- A small float in a vacuum pump's tank, swinging on a pin, that opens a suction valve when oil rises.
- Datum: pin centre; x away from the tank's wall, z up.
- Pin Ø3 in a fork 9 wide.
- Valve seat at x −2, z −10, facing away from the wall. Between seat and float sits a rubber pad 2 thick, with a barbed neck Ø3 × 2.4 that snaps through the float.
- Suction holds the pad with 0.44 N.
- Swing: 12° up from level, ended by a face at x −7 above the pin.
- It goes in through a Ø36 hole centred at z −2.
- Room inside: to x 73, z −24 to 26, 24 to each side.
- A separate lid of the same plastic, 1.2 thick, is welded on the far end.
- Mineral oil, 0.87 g/cm³, at 80 °C. 3,000 a year.

Lift has to beat 0.44 N × 10 = 4.4 N mm about the pin. A closed cup Ø28, from x 14 to 62, displaces 29.6 cm³: 0.25 N of buoyancy at 38, or 9.6 N mm. With 1 mm walls, cup and lid weigh about 7 g and take back 2.5. Some 7 N mm remain.

PA6 stands the hot oil and can be moulded that thin and welded. The far end is left open for the core, and the lid closes it.

Cup and lever are one moulding. The lever is 8 wide in the 9 mm fork, with a Ø3.2 hole on the Ø3 pin, so it swings freely. Its toe hangs down with its face in line with the pin, which leaves exactly the pad's 2 mm to the seat. It is 2.4 thick to suit the pad's neck. A heel above the pin meets the stop face at 12°.

At Ø28 the cup passes the Ø36 hole.

The model, in build123d:

```python
"""Float."""

from math import cos, radians, sin, tan
from build123d import *

DRAFT = 1
FLOAT_SPIGOT = 10
FLOAT_SEAT = (15, -8)
FLOAT_PIVOT = (17, 2)
FLOAT_PIN_HOLE = 3.2
FLOAT_D = 28
FLOAT_FROM = 14
FLOAT_TO = 62
FLOAT_WALL = 1
FLOAT_SWING = 12
PAD_NECK_D = 3
ROCKER_W = 8
ROCKER_T = 2.4
HEEL_Z = 9
TOE_Z, PAD_Z = -FLOAT_PIVOT[1] - FLOAT_D / 2, FLOAT_SEAT[1] - FLOAT_PIVOT[1]
HEEL_X = (FLOAT_SPIGOT - FLOAT_PIVOT[0] + ROCKER_T / 2 + HEEL_Z * sin(radians(FLOAT_SWING))) / cos(radians(FLOAT_SWING))
X, Y, Z = Vector(1, 0, 0), Vector(0, 1, 0), Vector(0, 0, 1)
O = Vector(0, 0, 0)
ADD, CUT = Mode.ADD, Mode.SUBTRACT
STANDING = (Align.CENTER, Align.CENTER, Align.MIN)


def facing(at, way, x=None):
    """The place whose z points along way."""
    return Plane(origin=at, x_dir=x, z_dir=way).location


def boss(places, way, d, length, draft=0, mode=ADD):
    """Round bosses; with draft, d holds at the top."""
    with Locations(*[facing(p, way) for p in places]):
        if draft:
            Cone(d / 2 + length * tan(radians(draft)), d / 2, length, align=STANDING, mode=mode)
        else:
            Cylinder(d / 2, length, align=STANDING, mode=mode)


def drill(places, way, d, depth):
    boss(places, way, d, depth, mode=CUT)


def raise_up(sketch, plane, amount, taper=0, mode=ADD):
    """Extrudes an outline from its plane, and drafts the sides."""
    way = plane.z_dir * (1 if amount > 0 else -1)
    with BuildPart(mode=Mode.PRIVATE) as raised:
        extrude(sketch, abs(amount), dir=way)
        if taper:
            draft(raised.faces().sort_by(Axis(O, way))[1:-1], Plane(plane.origin, z_dir=way), taper)
    add(raised.part, mode=mode)


def blend(outline, r):
    """Rounds every corner of the sketch that is being built."""
    ends = [(edge @ t, edge % t) for edge in outline.edges() for t in (0, 1)]
    corners = [p for p, u in ends for q, v in ends if (p - q).length < 0.001 and u.cross(v).length > 0.05]
    fillet([v for v in outline.vertices() if any((Vector(v) - p).length < 0.001 for p in corners)], r)


def turned(profile, axis=Axis.Z, rounds=(), mode=ADD):
    """Revolves (length, radius) corners about X or Z; rounds are (corner's number, radius)."""
    plane = Plane.XY if axis == Axis.X else Plane.ZX
    with BuildSketch(plane) as section:
        Polygon(*profile, align=None)
        for k, r in rounds:
            fillet(section.vertices().sort_by_distance((*profile[k], 0))[0], r)
    revolve(section.sketch, axis, mode=mode)


def float_cup(wall=0):
    """The cup's outside, or the room a wall inside it."""
    bottom, r = FLOAT_FROM + 1.5 * wall, FLOAT_D / 2 - wall
    with BuildPart() as cup:
        turned([(bottom, 0), (bottom + 0.5, r - 0.5), (FLOAT_TO, r), (FLOAT_TO, 0)], Axis.X, [(1, 2.5 - wall)])
    return Pos(Z * -FLOAT_PIVOT[1]) * cup.part


# Cup and rocker, about its pin: the toe carries the pad, the heel ends the swing
with BuildPart() as cup:
    with BuildSketch(Plane.XZ, mode=Mode.PRIVATE) as rocker:
        Circle(FLOAT_PIN_HOLE / 2 + 2)
        Rectangle(FLOAT_FROM + FLOAT_WALL, ROCKER_T, align=(Align.MIN, Align.CENTER))
        SlotCenterPoint((HEEL_X / 2, HEEL_Z / 2), (HEEL_X, HEEL_Z), ROCKER_T)
        with Locations((0, TOE_Z)):
            Rectangle(ROCKER_T, -TOE_Z, align=(Align.MIN, Align.MIN))
        blend(rocker, 0.6)
    raise_up(rocker.sketch, Plane.XZ, ROCKER_W / 2, 0.6 * DRAFT)
    mirror(about=Plane.XZ)
    add(float_cup())
    add(float_cup(FLOAT_WALL), mode=CUT)
    drill([Y * (-ROCKER_W / 2)], Y, FLOAT_PIN_HOLE, ROCKER_W)
    drill([Z * PAD_Z], X, PAD_NECK_D, ROCKER_T)

result = cup.part
```
